Please design the rear half of the left shoulder cap of a toy robot, the armour that hides the shoulder joint and turns with the arm.

Datum: the point where the shoulder's axis leaves the torso's face, which is square to the axis. Positions are out along the axis, then up. The seam with the front half holds the axis.
- Torso's face at 0; don't rub on it.
- Arm's sleeve: 19.2 mm round, on the axis.
- Arm's ball: 35 mm, centre 30.4 out, 12.8 down. The arm leaves it downward and outward and should stay in view.
- Arm's lugs: 1.6 mm thick behind the seam and 1.6 in front, with 2.9 mm holes at (9, −20) and (15, 16.5).
- Front half: posts for 2.6 mm tapping screws against those lugs, and a rebate 1 mm wide, 1.4 deep inside its rim.

Keep within 60 mm out and 35 mm of the axis. A child may turn the arm by the cap, with up to 0.2 N m. 100,000 a year.

The cap has to hold on the arm's lugs, not on the torso. Two tubes inside it end 1.6 mm behind the seam and press on the rear lugs. A 12 mm screw passes the tube's 1.8 mm floor and both lugs, which leaves 7 mm in the front post. The lugs are 36.5 mm apart across the axis, so 0.2 N m puts only about 5.5 N on each.

The form is a hollow half shell in ABS with 2 mm walls, injection moulded and parted on the seam. A lip 1.2 mm high and 0.9 thick enters the front half's rebate and keeps the outer faces flush.

The shell starts 0.7 mm from the torso, so it turns freely. Its opening for the sleeve is 19.5 mm. A slanting lower edge leaves the arm and the lower part of the ball in view, with a band 0.7 mm proud along it. A crest rises to about 33 mm from the axis.

The part in CadQuery (millimetres):

```python
"""Left cap back.

The origin is the datum, on the seam. In the finished part -X runs out from the torso, Y up and Z to the rear; the tables and cap_half
count out as +X, and the last line mirrors it.
"""

import cadquery as cq
from math import acos, copysign, hypot, radians, sqrt, tan

WALL = 2
DRAFT = 1
CORE_DRAFT = 0.6
LIP = 1.2
SCREW = dict(clear=2.9, well=5.6)
WELL_FLOOR = 1.8
LUG = 1.6
CAP = [(0.7, -22, 22.5, 19.5, 19.5, 0.3), (3.2, -27.5, 25, 23, 23, 0.3), (12, -30.4, 26.6, 26, 26, 0.28), (20, -29.8, 26.8, 26.6, 26.6, 0.26),
       (28, -27.5, 25.5, 26.3, 26.3, 0.25), (35, -24.2, 23.1, 25, 25, 0.22), (41, -20.5, 19.8, 23, 23, 0.2), (50, -12, 12, 16.5, 16.5, 0.15),
       (55.5, -3, 4.5, 8, 8, 0.1)]
CAP_CREST = [(4.5, 10, 28.8, 8, 8, 0.7), (11, 10, 31.4, 9.2, 9.2, 0.7), (18, 10, 32.8, 10, 10, 0.7), (25, 9, 32.9, 10.5, 10.5, 0.7),
             (32, 7.5, 31.6, 10.4, 10.4, 0.7), (39, 4, 28.4, 9.9, 9.9, 0.7), (45, 0, 23.6, 9, 9, 0.7), (50.8, -4, 16.4, 7.5, 7.5, 0.7)]
CAP_EDGE = [(12, -36), (17, -28), (22.8, -20), (32.6, -9.8), (46, -1), (60, 6.5)]
CAP_SCREWS = [(9, -20), (15, 16.5)]
HUB_D = 15


def grown(points, by):
    """The counter-clockwise polygon with each side moved outward."""
    out = []
    for p, q, r in zip([points[-1], *points], points, [*points[1:], points[0]]):
        a, b = ((cq.Vector(*t) - cq.Vector(*s)).normalized() for s, t in ((p, q), (q, r)))
        out.append((q[0] + by * (a.y + b.y) / (1 + a.dot(b)), q[1] - by * (a.x + b.x) / (1 + a.dot(b))))
    return out


def outline(points, z, radius):
    """A closed polygon at height z, its corners rounded as far as its sides allow."""
    corners, arcs = [cq.Vector(x, y, z) for x, y in points], []
    for p, q, r in zip([corners[-1], *corners], corners, [*corners[1:], corners[0]]):
        a, b = (p - q).normalized(), (r - q).normalized()
        run = min(radius / tan(acos(a.dot(b)) / 2), 0.42 * (p - q).Length, 0.42 * (r - q).Length)
        arcs.append(cq.Edge.makeTangentArc(q + a * run, a * -1, q + b * run))
    edges = []
    for arc, after in zip(arcs, [*arcs[1:], arcs[0]]):
        edges += [arc, cq.Edge.makeLine(arc.endPoint(), after.startPoint())]
    return cq.Wire.assembleEdges(edges)


def prism(points, z0, z1, draft, radius):
    """The outline at z0, carried to z1; a positive draft narrows it on the way."""
    end = grown(points, -abs(z1 - z0) * tan(radians(draft)))
    return cq.Solid.makeLoft([outline(points, z0, radius), outline(end, z1, radius)], True)


def notch(x0, x1, d):
    """The seat for a journal of diameter d that lies on the seam; it runs straight on through the lip."""
    r, low = d / 2, -LIP - 1
    return (cq.Workplane("YZ", origin=(x0, 0, 0))
            .moveTo(-r, 0).threePointArc((0, r), (r, 0)).lineTo(r, low).lineTo(-r, low).close()
            .extrude(x1 - x0))


def smooth(rows, count=300):
    """Many rows on curves that pass through the given ones without overshooting them."""
    steps = [hypot(b[0] - a[0], max(abs(v - u) for u, v in zip(a[1:5], b[1:5]))) for a, b in zip(rows, rows[1:])]
    rates = [[(v - u) / h for u, v in zip(a, b)] for a, b, h in zip(rows, rows[1:], steps)]
    slopes = [rates[0], *([2 * p * q / (p + q) if p * q > 0 else 0 for p, q in zip(a, b)] for a, b in zip(rates, rates[1:])), rates[-1]]
    out = []
    for i in range(count + 1):
        s, k = i * sum(steps) / count, 0
        while k < len(steps) - 1 and s > steps[k]:
            s, k = s - steps[k], k + 1
        t, h = s / steps[k], steps[k]
        out.append([(1 + 2 * t) * (1 - t) ** 2 * a + t * (1 - t) ** 2 * h * p + t * t * (3 - 2 * t) * b + t * t * (t - 1) * h * q
                    for a, b, p, q in zip(rows[k], rows[k + 1], slopes[k], slopes[k + 1])])
    return out


def arch(station, lo, hi, crown, full, lean):
    """One section of a half skin: an arch from lo to hi that leaves the seam with draft."""
    poles = [(a + (c - a) * full, b + (d - b) * full) for a, b, c, d in ((1, 0, 1, 0), (1, 0.45, 1, 1), (0.77, 0.9, 1, 1.02), (0.3, 1.17, 0.95, 1.02))]
    rise = crown * 64 / (7 * poles[1][1] + 21 * poles[2][1] + 35 * poles[3][1])
    half = [(a * ((hi - lo) / 2 - b * rise * tan(radians(1.5 * DRAFT))), b * rise) for a, b in poles]
    points = [cq.Vector(station + lean * z, (lo + hi) / 2 + a, z) for a, z in [*[(-a, z) for a, z in half], *reversed(half)]]
    return cq.Wire.assembleEdges([cq.Edge.makeBezier(points)])


def skin(rows, inset):
    """Half of a sculpted body, lofted along X and shrunk all round by inset; its end faces have draft."""
    fine, count, arches = smooth(rows), min(2 * len(rows) + 1, 19), []
    start, end = rows[0][0], rows[-1][0]
    for i in range(count):
        row = fine[round(i * (len(fine) - 1) / (count - 1))]
        share = (row[0] - start) / (end - start)
        station = row[0] + inset * (1 - 2 * share)
        near = [(r, copysign(sqrt(inset ** 2 - (r[0] - station) ** 2), inset)) for r in fine if abs(r[0] - station) < abs(inset)] or [(row, 0)]
        if inset < 0 and i in (0, count - 1):
            near = [(row, inset / 2)]
        inward, outward = (min, max) if inset > 0 else (max, min)
        lo, hi = outward(r[1] + t for r, t in near), inward(r[2] - t for r, t in near)
        crown = inward(r[3] - t for r, t in near)
        arches.append(arch(station, lo, hi, crown, row[5], (1 - 2 * share) * tan(radians(DRAFT))))
    top = next(f for f in cq.Solid.makeLoft(arches).Faces() if f.geomType() == "BSPLINE")
    edges = sorted(top.Edges(), key=lambda e: e.positionAt(0.5).z)
    chords = [cq.Edge.makeLine(e.startPoint(), e.endPoint()) for e in edges[2:]]
    loops = [[*edges[:2], *chords], *([e, c] for e, c in zip(edges[2:], chords))]
    flats = [cq.Face.makeFromWires(cq.Wire.assembleEdges(loop)) for loop in loops]
    return cq.Solid.makeSolid(cq.Shell.makeShell([top, *flats])).fix()


def footprint(solid):
    """The outline in which a half skin lies on the seam."""
    edges = [e for f in solid.Faces() if f.geomType() == "PLANE" and abs(f.Center().z) < 1e-4 for e in f.Edges()]
    return cq.Wire.assembleEdges([e for e in edges if sum(e.isSame(other) for other in edges) == 1])


def shell(form, outer):
    """A half shell of even wall from form(inset), with the lip that enters the other half."""
    room = form(WALL)
    rim = cq.Face.makeFromWires(footprint(form(WALL / 2 + 0.08)), [footprint(room)])
    lip = cq.Solid.extrudeLinear(rim, cq.Vector(0, 0, -LIP))
    return outer.cut(room, clean=False).union(lip, glue=True)


def well(at, level=0, size=SCREW):
    """The tube in which a screw's head sinks, reaching to the post at level in the other half."""
    r, high = (size["well"] + 2.6) / 2, 50 + level
    return cq.Solid.makeCone(r, r + high * tan(radians(CORE_DRAFT)), high, cq.Vector(*at, -level))


def well_bore(at, level=0, size=SCREW):
    seat, r = WELL_FLOOR - level, size["well"] / 2
    return (cq.Workplane("XZ", origin=(*at, 0))
            .polyline([(0, -level - 1), (size["clear"] / 2, -level - 1), (size["clear"] / 2, seat), (r, seat),
                       (r + 60 * tan(radians(CORE_DRAFT)), seat + 60), (0, seat + 60)])
            .close().revolve(360, (0, 0), (0, 1)))


def moved(points, x, y):
    return [(a + x, b + y) for a, b in points]


SLEEVE_D = HUB_D + 0.2 + 2 * WALL


def cap_form(inset):
    return skin(CAP, inset).fuse(skin(CAP_CREST, inset))


def cap_half():
    """The shoulder cap, cut away over the ball of the upper arm, whose lugs its screws clamp."""
    band = [*CAP_EDGE[1:], *[(x - 2.6, y + 3.4) for x, y in reversed(CAP_EDGE[1:])]]
    raised = prism(moved([(9, -38), (13, -38), *band], 0.8, -0.8), 0, 48, DRAFT, 14).intersect(skin(CAP, -0.7))
    outer = cq.Workplane(obj=cap_form(0)).union(cq.Workplane(obj=raised))

    cap = (shell(cap_form, outer)
           .intersect(prism([(-6, CAP_EDGE[0][1]), *CAP_EDGE, (CAP_EDGE[-1][0], 42), (-6, 42)], -3, 40, DRAFT, 14))
           .cut(notch(-1, 4.5, SLEEVE_D + 0.3)))

    # The wells end in the middle of the wall that they grow from.
    within = cap_form(WALL / 2 - 0.15)
    for at in CAP_SCREWS:
        cap = cap.union(cq.Workplane(obj=well(at, -LUG).intersect(within)))
    for at in CAP_SCREWS:
        cap = cap.cut(well_bore(at, -LUG))
    return cap


result = cap_half().mirror("YZ")
```
